Half of a toy robot's left forearm is wanted: the outer half, which forms part of the elbow and holds the fist. The datum is the middle of the elbow axis, with x outward, y to the rear and z up the arm. The inner half meets it at x 0, and 2.6 mm screws come from there at (y, z) = (0, 0), (9, −26.5) and (6, −47). The upper arm ends in a 23 mm disc, 11 mm thick, with an 8.3 mm bore; the forearm turns 80° on it, forward from straight. On both sides of that disc the upper arm's sleeve is hollowed to 20.7 mm about the axis, and with the arm straight its two stop faces stand at 28° and 144° from +y toward +z. A squeezed rubber ring in the inner half presses that disc outward as a brake. The fist's wrist spans y −12.6 to 13 at z −41.4, and its open back lies at x 6 and must not show; its fingertips reach z −78. The fist hangs on the inner half's 8 mm post round the last of the screws, which passes through its palm. A child poses the arm by hand. 60,000 a year.

An ABS shell with 1.6 mm walls, moulded and parted at x 0, carries pivot, brake and wrist without extra pieces. The elbow turns on an 8 mm screw post. The post's end narrows to 5.4 mm and enters the inner half's tube by 1.2 mm, so one screw closes the joint. The bosses of the other two screws enter their tubes in the same way, and together the three locate the halves.

The rubber ring's thrust needs a firm stop. Four short ribs round the post end 0.03 mm from the disc and take it on a small area. Elsewhere the disc has 0.4 mm of room.

At the wrist a 1.2 mm rib lies 0.1 mm behind the fist's open back, and two more flank it with 0.3 mm to spare. Below that, the shell runs on to z −78 as a guard over the back of the hand, which hides the opening. A grooved outline on the outside makes the guard look like a separate plate.

The model, in CadQuery:

```python
"""Left forearm outer."""

import math
import cadquery as cq

LINE_WIDTH, LINE_DEPTH = 0.7, 0.5  # panel lines
DRAFT = 1.0
PIN_DRAFT, POST_DRAFT = 0.6, 0.9  # of bores and ribs; of bosses and wells
PILOT_D = 2.05
PILOT_DEEP = 18
BOSS_D, TUBE_D = 5.4, 8.0
SPIGOT = 1.2  # each screw's tube reaches so far over its boss, and locates the two halves
ELBOW_RANGE = 80
ARM_WALL = 1.6
FOREARM_ROWS = [(-78, -9, 9, (11, 11.5), 2.6, 2.6), (-74, -13.5, 13.5, (13, 15.5), 2.8, 2.8), (-64, -17, 17, (16, 19), 3, 3), (-50, -18.5, 18.5, (17, 19.5), 3.1, 3.1), (-35, -17, 17, (15.5, 17), 3.2, 3.2),
                (-20, -14.5, 14.5, (13.5, 14), 3.2, 3.2), (-10, -13.8, 14, (13, 13), 3.2, 3.2), (11, -13.4, 13.8, (12.6, 12.6), 3.2, 3.2)]
ELBOW_DISC_D, ELBOW_DISC_W, ELBOW_TONGUE_D, ELBOW_TONGUE_W = 19.5, 13.6, 23, 5.5
ELBOW_BACK, ELBOW_FRONT = 28, 144  # the upper arm's two stop faces, as angles from +y
CUFF = [(-30, -47.3), (0, -54), (6.4, -64), (7, -90), (-30, -90)]  # (x, z) of what the forearm leaves open for the fist
SEAM_Z = -20
FOREARM_SCREWS = [(0, 0), (9, -26.5), (6, -47)]
FIST_X, WRIST_Z = 6, -41.4  # its open back, under the guard; the ribs that hold it
HAND_ROWS = [(-75, -9, 9, 16, 4, 4), (-72, -11.8, 11.8, 19.5, 4, 4), (-61, -12.4, 12.4, 20, 4, 4), (-53, -12.6, 13, 18.3, 4, 4), (-39.5, -12.6, 13, 17, 4, 4)]


# u and v lie in the parting plane (along y and z), w rises along the pull of the mould (along x)


def tan(degrees):
    return math.tan(math.radians(degrees))


def rect(u0, u1, v0, v1):
    return [(u0, v0), (u1, v0), (u1, v1), (u0, v1)]


def pad(u, v, wide, high):
    return rect(u - wide / 2, u + wide / 2, v - high / 2, v + high / 2)


def stations(rows, inward, inset, step):
    """Evenly spaced rows on smooth curves through the given ones, moved in by inset. inward: the sign that shrinks each size."""
    sizes = range(1, len(inward) + 1)
    gap = lambda a, b: math.hypot(b[0] - a[0], max(abs(b[i] - a[i]) for i in sizes))
    spans = [gap(a, b) for a, b in zip(rows, rows[1:])]
    rates = [[(q - p) / h for p, q in zip(a, b)] for a, b, h in zip(rows, rows[1:], spans)]
    slopes = [rates[0], *([2 * p * q / (p + q) if p * q > 0 else 0 for p, q in zip(a, b)] for a, b in zip(rates, rates[1:])), rates[-1]]
    fine = [[(1 + 2 * t) * (1 - t) ** 2 * a + t * (1 - t) ** 2 * h * p + t * t * (3 - 2 * t) * b + t * t * (t - 1) * h * q
             for a, b, p, q in zip(rows[k], rows[k + 1], slopes[k], slopes[k + 1])]
            for k, h in enumerate(spans) for t in (j / math.ceil(4 * h) for j in range(math.ceil(4 * h)))] + [list(rows[-1])]
    if inset:
        def moved(at):
            near = [(r, math.sqrt(inset ** 2 - (r[0] - at) ** 2)) for r in fine if abs(r[0] - at) < abs(inset)]
            way = math.copysign(1, inset)
            return [at, *(way * s * max(way * s * r[i] + reach for r, reach in near) for i, s in zip(sizes, inward)),
                    *min(fine, key=lambda r: abs(r[0] - at))[len(inward) + 1:]]
        first, last = rows[0][0] + inset * (1 if inset > 0 else 0.5), rows[-1][0] - inset * (1 if inset > 0 else 0.5)
        fine = [moved(first + (last - first) * (1 - math.cos(math.pi * k / 160)) / 2) for k in range(161)]
    run = [0]
    for a, b in zip(fine, fine[1:]):
        run.append(run[-1] + gap(a, b))
    count, out = min(max(round(run[-1] / step), 5), 30), []
    for j in range(count + 1):
        s = run[-1] * j / count
        k = max(i for i in range(len(run) - 1) if run[i] <= s + 1e-9)
        out.append([a + (b - a) * (s - run[k]) / (run[k + 1] - run[k]) for a, b in zip(fine[k], fine[k + 1])])
    return out


def fullness(n):
    """Length of a quarter curve's handles: n = 2 gives an ellipse, n = 5 a square with round corners."""
    return (0.5 ** (1 / n) - 0.5) / 0.375


def outline(points, w, inset=0.0):
    """An anticlockwise polygon (u, v) at height w, moved in by inset."""
    spots = [complex(*p) for p in points]
    tips = []
    for k, p in enumerate(spots):
        a, b = p - spots[k - 1], spots[(k + 1) % len(spots)] - p
        middle = a / abs(a) + b / abs(b)
        tip = p + 2j * middle * inset / abs(middle) ** 2
        tips.append(cq.Vector(w, tip.real, tip.imag))
    return cq.Wire.makePolygon(tips, close=True)


def rib(points, w0=0.0, top=45.0, inset=0.0):
    """A drafted extrusion: the outline holds at w0 and grows toward the top."""
    return cq.Solid.makeLoft([outline(points, w0, inset), outline(points, top, inset - tan(PIN_DRAFT) * (top - w0))], True)


def post(spot, d, w0, w1, draft=PIN_DRAFT):
    """A round post: d holds at w0."""
    base = cq.Plane(origin=(w0, *spot), xDir=(0, 0.6, 0.8), normal=(1, 0, 0))
    return cq.Solid.makeCone(d / 2, d / 2 - tan(draft) * (w1 - w0), w1 - w0).moved(cq.Location(base))


def band(points, wide=LINE_WIDTH, w0=-3.0, w1=60.0):
    """A narrow wall along a smooth curve through the points, to cut a panel line with."""
    curve = cq.Edge.makeSpline([cq.Vector(*p) for p in points])
    count = 3 * len(points)
    left, right = [], []
    for k in range(count + 1):
        spot, along = curve.positionAt(k / count), curve.tangentAt(k / count)
        for rail, side in ((left, 1), (right, -1)):
            rail.append((spot.x - along.y * side * wide / 2, spot.y + along.x * side * wide / 2))
    return (
        cq.Workplane("YZ", origin=(w0, 0, 0))
        .spline(left)
        .lineTo(*right[-1])
        .spline(right[-2::-1], includeCurrent=True)
        .close()
        .extrude(w1 - w0)
        .val()
    )


def forearm_loft(inset=0.0):
    """Half of a sculpted body along v, through rows (v, u0, u1, height, n at u0, n at u1); it reaches a little past the parting."""
    rows = stations([(*r[:3], r[3][1], *r[4:]) for r in FOREARM_ROWS], (1, -1, -1), inset, 4.5)
    wires, low = [], -1.0 - 0.5 * abs(inset) - 0.1 * (inset > 0)
    for j, (v, u0, u1, high, n0, n1) in enumerate(rows):
        a, b = rows[max(j - 1, 0)], rows[min(j + 1, len(rows) - 1)]
        lean = tan(DRAFT) * min(math.hypot(1, max(abs(b[1] - a[1]), abs(b[2] - a[2])) / (b[0] - a[0])), 3)
        flanks = []
        for u, k, way in ((u0, fullness(n0), 1), (u1, fullness(n1), -1)):
            top = low + k * (high - low)
            shoulder = u + way * lean * top
            flanks.append([(u + way * lean * low, low), (shoulder, top), (shoulder + (1 - k) * ((u0 + u1) / 2 - shoulder), high)])
        slant = tan(DRAFT) * (1 - 2 * j / (len(rows) - 1))  # draft on the two end faces
        p = [cq.Vector(w, u, v + slant * w) for u, w in flanks[0] + flanks[1][::-1]]
        arch = cq.Edge.makeSpline(
            [p[0], (p[2] + p[3]) * 0.5, p[5]],
            tangents=[(p[1] - p[0]) * 3, (p[3] - p[2]) * 1.5, (p[5] - p[4]) * 3],
            parameters=[0.0, 1.0, 2.0],
            scale=False,
        )
        wires.append(cq.Wire.assembleEdges([arch, cq.Edge.makeLine(p[5], p[0])]))
    return cq.Solid.makeLoft(wires)


def wedge(start, end, reach=40):
    """The outline of the sector about the elbow, anticlockwise from one angle to another."""
    angles = [math.radians(start + (end - start) * k / 4) for k in range(5)]
    return [(0, 0), *((reach * math.cos(a), reach * math.sin(a)) for a in angles)]


def disc(d, high, inset):
    """A joint's barrel with a rounded rim."""
    r, edge = d / 2 - inset, max(2 - inset, 0.4)
    base = cq.Plane(origin=(-0.7 - inset, 0, 0), xDir=(0, 0, -1), normal=(1, 0, 0))
    barrel = cq.Solid.makeCone(r + tan(DRAFT) * high, r, high + 0.7).moved(cq.Location(base))
    return cq.Workplane(obj=barrel).edges(">X").fillet(edge).val()


def forearm_form(inset=0.0):
    open_end = rib(wedge(ELBOW_BACK, ELBOW_FRONT + ELBOW_RANGE), -5, 25, 0.02 - inset)
    return forearm_loft(inset).cut(open_end).fuse(disc(ELBOW_DISC_D, ELBOW_DISC_W, inset))


def pilot(spot):
    """The hole that a tapping screw cuts into."""
    return post(spot, PILOT_D, -0.01, PILOT_DEEP)


def boss(spot):
    """A boss that a tapping screw cuts into."""
    return post(spot, BOSS_D, 0, 45, -POST_DRAFT).cut(pilot(spot))


def pivot(spot):
    """A boss that a joint turns on: as thick as a screw's tube, but for the end that enters that tube."""
    return post(spot, TUBE_D, SPIGOT + 0.1, 45, -POST_DRAFT).fuse(post(spot, BOSS_D, 0, SPIGOT + 1, -POST_DRAFT))


def cross(spot, wide, w0):
    """Four short ribs round a post, as its thrust shoulder."""
    return [rib(pad(*spot, wide, 1.2), w0), rib(pad(*spot, 1.2, wide), w0)]


def disc_ring(spot, w, d):
    """The ring round the middle of a joint's disc."""
    return post(spot, d + 1, w - 0.6, w + 1, -8).cut(post(spot, d - 1, w - 0.7, w + 2, 8))


below = cq.Workplane().box(200, 1000, 1000).translate((-100, 0, 0))  # all that lies under the parting
elbow_notch = post((0, 0), ELBOW_TONGUE_D + 0.9, -1, ELBOW_TONGUE_W + 0.4, DRAFT)
cuff = cq.Workplane("XZ").polyline(CUFF).close().extrude(24, both=True)

# Bosses and ribs, trimmed where they run into the wall
z = WRIST_Z
elbow_post = pivot((0, 0)).fuse(*cross((0, 0), 12, ELBOW_TONGUE_W + 0.03)).cut(pilot((0, 0)))
cradle = [rib(pad(0, z, 40, 1.2), FIST_X + 0.1), *(rib(rect(a, b, z - 0.6, z + 0.6)) for a, b in ((-20, HAND_ROWS[-1][1] - 0.3), (HAND_ROWS[-1][2] + 0.3, 20)))]  # holds the wrist
inside = elbow_post.fuse(*cradle, *(boss(p) for p in FOREARM_SCREWS[1:])).intersect(forearm_form(ARM_WALL / 2))

# Panel lines: what the bands take from the skin down to the form
guard = band([(-8, -23), (-10, -40), (-9.5, -58), (-5, -69), (0, -71), (5, -69), (9.5, -58), (10, -40), (8, -23)], w0=9)
seam = rib(pad(0, SEAM_Z, 50, LINE_WIDTH), -3, 60)
mark = rib(pad(-15, -49.5, 1.0, 5), 8, 60)
lines = seam.fuse(guard, mark).cut(forearm_loft(LINE_DEPTH))

result = (
    cq.Workplane(obj=forearm_form())
    .cut(forearm_form(ARM_WALL))
    .cut(below)
    .cut(elbow_notch)
    .cut(cuff)
    .union(inside)
    .cut(lines)
    .cut(disc_ring((0, 0), ELBOW_DISC_W, 10.5))
)
```
